A small underwater vehicle is trimmed by weights on the outside of its two skids. The rearmost station on each side needs a light one.

- Weight in water: 20 to 35 g.
- It must be able to change places with the vehicle's heavy weights and look the same. Those are stainless steel and weigh about 120 g each in water.
- Skid: flat, 40 mm high and 10 mm thick. The fixing hole is 21 mm above its lower edge and 30 mm from its rear end.
- Fixing: one M4 x 25 button-head screw, head 7.6 mm across and 2.2 mm high, with a washer and locking nut inside. The head may not stand proud.
- Children handle it, and it rubs along pool walls.
- Fresh and salt water; 600 a year.

Sharing the heavy weights' shape settles the volume: 120 g in water in steel of 8.0 g/cm³ takes 120 / 7 = 17 cm³. Cast in A356 instead, the same volume weighs 46 g in air and 29 g in water, within the range asked.

A block of 57 x 37 x 9 mm holds that volume. Its 37 mm height stays within the skid, and half its length, 28.5 mm, stops short of the skid's end.

Investment casting gives the rounded shape directly: 7 mm corners and a 5 mm radius round the outer face leave nothing sharp. The screw's head lies in a recess 14 mm across and 3 mm deep. Below it 6 mm of metal remains, so the 25 mm screw passes block, skid, washer and nut. A coating keeps salt water off the alloy only until a pool wall or the screw's head rubs it through. Bare spots then pit in salt water, the faster for the stainless screw, so the block is rinsed after use in the sea and bare spots are painted over.

The part in CadQuery (millimetres):

```python
"""Trim block."""

import cadquery as cq

BALLAST_SIZE, BALLAST_CORNER, BALLAST_EDGE = (57, 37, 9), 7, 5
BALLAST_SINK_D = 14
BALLAST_SINK = 3
CLEAR = {2: 2.4, 2.5: 2.9, 3: 3.4, 4: 4.5, 5: 5.5}


def make_ballast():
    length, height, thick = BALLAST_SIZE
    return (
        cq.Workplane("XY")
        .box(length, height, thick, centered=(True, True, False))
        .edges("|Z")
        .fillet(BALLAST_CORNER)
        .faces(">Z")
        .edges()
        .fillet(BALLAST_EDGE)
        .faces(">Z")
        .workplane(origin=(0, 0, thick))
        .cboreHole(CLEAR[4], BALLAST_SINK_D, BALLAST_SINK)
        # rim and floor of the counterbore
        .edges("%CIRCLE")
        .edges(cq.selectors.LengthNthSelector(-1))
        .fillet(1)
    )


result = make_ballast()
```
